A needle and a sprung foot press on a small injection port, with up to 17 N together. Your part holds that port to the instrument's side wall and lets a fitter line it up.

Datum: the port's axis, x toward the wall, and the face under the port's head as height 0.
- Port: M8x1 stem, 12 mm head on top, with a washer and nut from below.
- The wall's face is at x 16. A 4 mm pin stands 6.8 mm out of it at y 13, height 7. An M4 nut is set in it at y -13, height 7.
- The port must shift ±1.5 mm along y and then stay put. Along x the needle finds it by itself.
- To the left, a block limits the space to x -7.5 within 12 mm of the axis, and to x -4.5 further out. It is fitted after your part.
- Above the port, a moving foot sweeps as far as x 13.5. Along y it stays within 6 mm of the axis.

Acid and alkali may drip on it. 1,000 a year.

With 17 N on a 16 mm reach, folded sheet is enough. Drips of acid and alkali rule out plain steel, so it is 1.2 mm stainless, cut by laser and bent once.

The shelf carries the port in an 8.4 mm hole. It is 40 mm wide at the wall and narrows to 16 mm at its tip, 6.5 mm beyond the port's axis, to clear the block on the left.

The flange turns up, beside the port. Its inner face lies at x 14.8, clear of the moving foot. Two slots along y fit the pin and the screw. Each is 3 mm longer than it is wide, which gives the ±1.5 mm. The pin's slot is 4.2 mm high, so the pin keeps the bracket's height while the screw is loose.

Through the slots 25.3 mm of width remains. The bending moment is 17 × 15.4 = 262 N mm, and the stress 262 / (25.3 × 1.2² / 6) = 43 MPa, which is low for this steel.

The part in CadQuery (millimetres):

```python
"""Port bracket. Hangs on the side wall by a pin and one screw, which a straight key reaches from the left.

The port's axis stands at x 15, y 0, and the face under its head at z 121."""

import cadquery as cq

SHEET = 1.2
FRAME_X = 185  # half the width of the sample bay
PIN_D = 4
PIN_PLAY = 0.2
CAROUSEL = cq.Vector(-20, 198, 0)
ARM = cq.Vector(154, CAROUSEL.y, 0)
INJECT_X = 15
PORT_Z = 121
INJECT_D = 8
BRACKET_XS, BRACKET_WS, BRACKET_TOP, BRACKET_SLOT = (INJECT_X - 6.5, INJECT_X + 7, FRAME_X - ARM.x), (16, 40), 134, (13, 128, 3)  # the slots' y, z and play
CLEAR = {2.2: 2.4, 2.9: 3.2, 3: 3.4, 3.5: 3.9, 4: 4.5, 5: 5.5}

(tip, shoulder, wall), (narrow, wide), (y, z, play), under = BRACKET_XS, [w / 2 for w in BRACKET_WS], BRACKET_SLOT, PORT_Z - SHEET

outline = (
    cq.Workplane("XY", origin=(0, 0, under))
    .polyline([(tip, -narrow), (shoulder, -wide), (wall, -wide), (wall, wide), (shoulder, wide), (tip, narrow)])
    .close()
    .extrude(BRACKET_TOP - under)
)

# The bent sheet, of inside radius SHEET, trimmed to the outline
part = (
    cq.Workplane("XZ")
    .moveTo(tip, under)
    .lineTo(wall - 2 * SHEET, under)
    .tangentArcPoint((2 * SHEET, 2 * SHEET))
    .lineTo(wall, BRACKET_TOP)
    .lineTo(wall - SHEET, BRACKET_TOP)
    .lineTo(wall - SHEET, under + 2 * SHEET)
    .tangentArcPoint((-SHEET, -SHEET))
    .lineTo(tip, PORT_Z)
    .close()
    .extrude(wide, both=True)
    .intersect(outline)
)

part = part.cut(cq.Workplane("XY", origin=(INJECT_X, 0, under)).circle((INJECT_D + 0.4) / 2).extrude(SHEET))

# Slots, by which the port is set under the needle's path; along the path its place is taught
for side, width in ((-1, CLEAR[4]), (1, PIN_D + PIN_PLAY)):
    part = part.cut(cq.Workplane("YZ", origin=(wall, side * y, z)).slot2D(width + play, width).extrude(2, both=True))

result = part
```
